This beam is the backbone of a hand dolly that carries slabs on edge. Datum: its centre, with x across, y along and z up.

- Two fixed axles of 15.83 mm lie along x at y = ±177.8, z = 0. They must stay parallel.
- Posts and packing bear on its sides at x = ±31.75, for y and z within ±31.75. Four 9.5 mm bolts along x, at y and z = ±22.2, clamp them with 5 kN each.
- A rubber strip 57.15 mm wide is bonded on top and needs at least 480 mm of length.
- Nothing may stand above z = 35 or below z = −40, or beyond y = ±279.
- Load: 3,335 N downward at mid-length, or all over one axle, with up to 2.9 kN at one side of the beam.
- One person carries the dolly, so mass counts.
- Rain and stone slurry.
- 1,500 a year.

A light beam with two flat sides and a flat top is a square tube: 6061-T6, 63.5 mm with 3.2 mm walls, sawn to 514.35 mm. It weighs about 1 kg; a solid bar would weigh 5.6.

At mid-length the load bends it with 3,335 × 355.6 / 4 = 296 N m, or 20 MPa. The bolt holes' edges lie 1.4 mm from the inside of the top and bottom walls, which back the side walls against the bolts' squeeze.

The axle holes are reamed to 15.875 mm through both walls in line, in a box jig, which keeps the axles parallel. Less its 0.5 mm chamfer, one wall bears 2,900 / (15.83 × 2.7) = 68 MPa. A second pair of the same bores sits at 457.2 mm centres. Bare aluminium stands the wet.

The model, in build123d:

```python
"""Spine."""

from build123d import *

INCH = 25.4
LEAD_IN = 0.5  # chamfer on the outer edges of the 15.875 mm bores
TUBE = 2.5 * INCH
TUBE_WALL = INCH / 8
TUBE_CORNER = 0.8
SPINE_LENGTH = 20.25 * INCH
WHEELBASE = 14 * INCH
END_HOLE_SPACING = 18 * INCH
BOLT_SPACING = 1.75 * INCH  # heads and nuts reach over the posts' side walls, which carry their load
BOLT_HOLE = 25 / 64 * INCH
BEARING_BORE = 5 / 8 * INCH
AXLE_HOLE = BEARING_BORE
BOLT_PATTERN = [(a * BOLT_SPACING / 2, b * BOLT_SPACING / 2) for a in (-1, 1) for b in (-1, 1)]


def tube_section():
    with BuildSketch() as section:
        RectangleRounded(TUBE, TUBE, TUBE_CORNER)
        Rectangle(TUBE - 2 * TUBE_WALL, TUBE - 2 * TUBE_WALL, mode=Mode.SUBTRACT)
    return section.sketch


with BuildPart() as spine:
    with BuildSketch(Plane.XZ):
        add(tube_section())
    extrude(amount=SPINE_LENGTH / 2, both=True)
    with BuildSketch(Plane.YZ):
        with GridLocations(WHEELBASE, 0, 2, 1):
            Circle(AXLE_HOLE / 2)
        with GridLocations(END_HOLE_SPACING, 0, 2, 1):
            Circle(AXLE_HOLE / 2)
    extrude(amount=TUBE, both=True, mode=Mode.SUBTRACT)
    sides = spine.faces().filter_by(Axis.X).sort_by(Axis.X)
    chamfer([hole.edge() for side in (sides[0], sides[-1]) for hole in side.inner_wires()], LEAD_IN)
    with BuildSketch(Plane.YZ):
        with Locations(BOLT_PATTERN):
            Circle(BOLT_HOLE / 2)
    extrude(amount=TUBE, both=True, mode=Mode.SUBTRACT)

result = spine.part
```
